Design the link between a prosthetic finger's middle joint and its removable tip; 80 are needed a year, for use in sweat under a glove. With z running from the joint's 2 mm pin toward the tip and y toward the back, it swings 0 to 90° in an 8 mm window between cheeks that sweep a radius of 8.1 mm, and holds two bronze bushes (3.17 mm, with flanges 4.8 x 0.3 mm), a free pulley 8.8 x 1.6 mm and the legs of two opening springs. At z = 24.5 mm it takes the tip's tenon, 7.94 x 9.94 x 10.4 mm and centred at y = -1, its M1.6 cross screw 8 mm lower at y = -3.8, and an M3 x 5 adjuster for the 0.8 mm tendon at y = 0.35; a knock of 35 N on the pad at z = 37.5 mm must not harm it. The segment below stops it at both ends of its swing: straight, with the end of its back wall at z = 3 mm, behind y = 5.7; at 90°, with the tendon's steel roller, 4.6 mm in diameter and 7.6 mm wide, whose axis then lies at y = -4.8, z = 6 mm.

Close bores and thin ears at 80 pieces a year point to milling from 7075. Bare, it would pit in sweat, so the part is anodised and sealed, with a hard coat where the springs' steel legs slip on it; the bores hold their sizes after coating. The joint end is a tongue of two ears, each 1.3 mm thick, with a 1.8 mm slot for the pulley. Their bores are reamed in line before the slot is sawn, so that both bushes share one axis. Over the bush flanges the tongue measures 7.8 mm, which leaves 0.2 mm of end play in the window.

A 1.5 mm pin across the ears at z = 6.3 mm keeps the tendon wrapped round the pulley. The pin and the bushes slip into their holes, and retaining compound holds them there. The ears are weakest at the pin's hole: 35 N x 31 mm on two ears with 6.8 mm of depth left gives about 54 MPa, far below the alloy's yield.

A heel at the back stops the finger straight, a lip at the front meets the roller at 90°, and ledges beside the heel carry the spring legs. The socket is 10.6 mm deep, so the tip seats on its shoulder and not on the tenon's end. The adjuster's thread lies under the socket's floor, within reach once the tip is off.

The model, in CadQuery:

```python
"""Outer segment."""

import math
import cadquery as cq

PITCH = {1.6: 0.35, 2: 0.4, 2.5: 0.45, 3: 0.5}  # ISO 261 coarse
CLEAR = {1.6: 1.8, 2: 2.2, 2.5: 2.7, 3: 3.2}  # ISO 273 fine, but medium for M1.6
HEAD_ROOM = {1.6: 3.2, 2: 4, 2.5: 4.8}  # counterbores for ISO 4762
PIN_PLAY = 0.05
LEAD_IN = 0.3
BACK = 6.8
HALF = 8
SWING = 8.3
EAR_R, TONGUE, LEDGE, FORK, NECK, HEEL = 5.2, 2.2, 3.85, 0.9, -2.2, -3
OUTER_FORK_END = -6.8
EAR_BORE = 3.2
EAR_HUB = 3.6
TENDON_D = 0.8
COIL_OUT = 4.65
MANDREL_R = 2.8
LEDGE_RAMP = 0.7
OUTER_SECTION = (7.4, -7.5, 5.6)  # at the seam: half width, front, back
SEAM = 24.5
OUTER_ROWS = [(-HEEL, *OUTER_SECTION[:2], BACK), (9, *OUTER_SECTION[:2], BACK), (SEAM, *OUTER_SECTION)]
LIP = [(-7.5, SWING), (-7.5, 6.9), (-7.1, 7.1), (-5.6, SWING)]
TENON = (8, 10, 2.6, 10.4)
TENON_Y = -1
SOCKET = TENON[3] + 0.2
TIP_SCREW_AT, TIP_SCREW_SEAT = (-3.8, -8), 5.4
KEEPER_AT, SHORT_KEEPER = (-0.8, 6.3), (1.5, 4)  # it keeps the tendon wrapped round the middle joint's pulley
TENDON_Y = KEEPER_AT[0] + (SHORT_KEEPER[0] + TENDON_D) / 2
ADJUSTER = (3, 5)
CORD_HOLE = (1.6, 7.6)
FLIP = ((0, 0, 0), (0, 1, 0), 180)  # tongue() and swing_room() are drawn with the tip toward -z; this turns them over


def along_x(points, x0, x1):
    """Extrudes an outline in (y, z)."""
    return cq.Workplane("YZ", origin=(x0, 0, 0)).polyline(points).close().extrude(x1 - x0)


def along_z(points, z0, z1):
    """Extrudes an outline in (x, y)."""
    return cq.Workplane("XY", origin=(0, 0, z0)).polyline(points).close().extrude(z1 - z0)


def box(u0, u1, v0, v1):
    return [(u0, v0), (u1, v0), (u1, v1), (u0, v1)]


def rod(plane, mouth, d, depth):
    return cq.Workplane(plane, origin=mouth).circle(d / 2).extrude(depth)


def tongue(body):
    """The forked half of a joint: two ears with hubs for the bushes, the heel that stops it straight, and ledges for the springs' legs."""
    ear = (
        rod("YZ", (-TONGUE, 0, 0), 2 * EAR_R, 2 * TONGUE)
        .union(along_x(box(NECK, BACK, -SWING - 0.5, HEEL), -TONGUE, TONGUE))
        .edges("|X")
        .filter(lambda e: e.Center().z < -1 and abs(math.hypot(e.Center().y, e.Center().z) - EAR_R) < 0.01)
        .fillet(1.05)
    )
    ledge = [(LEDGE - LEDGE_RAMP, COIL_OUT), (LEDGE, COIL_OUT + LEDGE_RAMP), (LEDGE, BACK)]
    ledges = along_z(ledge + [(-x, y) for x, y in reversed(ledge)], -SWING - 0.5, HEEL)
    return (
        body.union(ear)
        .union(rod("YZ", (-EAR_HUB, 0, 0), 2 * MANDREL_R, 2 * EAR_HUB))
        .union(ledges)
        .cut(along_x(box(-12, 8, OUTER_FORK_END, 7), -FORK, FORK))
        .cut(rod("YZ", (-HALF, 0, 0), EAR_BORE, 2 * HALF))
        .edges("%CIRCLE")
        .filter(lambda e: abs(e.radius() - EAR_BORE / 2) < 0.01 and abs(abs(e.Center().x) - EAR_HUB) < 0.01)
        .chamfer(LEAD_IN)
    )


def swing_room():
    """What the cheeks sweep as the joint bends."""
    corners = [(-14, -SWING), (0, -SWING), (0, -5.4), (BACK + 0.9, -5.4), (BACK + 0.9, 12), (-14, 12)]
    return rod("YZ", (-HALF, 0, 0), 2 * SWING, 2 * HALF).union(along_x(corners, -HALF, HALF))


def digit_section(half, front, back, pad=0.6, corner=0.18):
    """Across an outer segment or tip: a flat pad, bevels to the sides, a rounded back."""
    depth = back - front
    right = [(pad * half, front, 0.16 * depth), (half, front + 0.25 * depth, 0.2 * depth), (half, back, corner * depth)]
    corners = right + [(-x, y, r) for x, y, r in reversed(right)]
    points = [(x, y) for x, y, _ in corners]
    section = cq.Sketch().polygon(points + points[:1])
    for x, y, r in corners:
        section = section.vertices(cq.selectors.NearestToPointSelector((x, y, 0))).fillet(r).reset()
    return section


def digit(rows):
    sections = [digit_section(*size).moved(cq.Location((0, 0, z))) for z, *size in rows]
    return cq.Workplane("XY").placeSketch(*sections).loft(ruled=True)


def tip_socket(body, seam):
    """The tenon's socket, the thread of the tendon's adjuster under it, and the counterbore of the side screw."""
    floor, (y, z) = seam - SOCKET, TIP_SCREW_AT
    width, depth, corner, _ = TENON
    socket = (
        cq.Workplane("XY", origin=(0, TENON_Y, floor))
        .rect(width, depth)
        .extrude(SOCKET)
        .edges("|Z")
        .fillet(corner)
    )
    thread, thread_depth = ADJUSTER
    mouth = (0, TENDON_Y, floor)
    return (
        body.cut(socket)
        .cut(rod("XY", mouth, thread, -thread_depth))
        .cut(rod("XY", mouth, thread - PITCH[thread], -(thread_depth + 2 * PITCH[thread])))
        .cut(rod("XY", mouth, CORD_HOLE[0], -CORD_HOLE[1]))
        .cut(rod("YZ", (0, y, seam + z), CLEAR[1.6], 2 * HALF))
        .cut(rod("YZ", (TIP_SCREW_SEAT, y, seam + z), HEAD_ROOM[1.6], HALF))
    )


body = digit(OUTER_ROWS).rotate(*FLIP).cut(swing_room())
body = tongue(body).rotate(*FLIP)
body = body.union(along_x(LIP, -LEDGE, LEDGE))
body = tip_socket(body, SEAM)
result = body.cut(rod("YZ", (-HALF, *KEEPER_AT), SHORT_KEEPER[0] + PIN_PLAY, 2 * HALF))
```
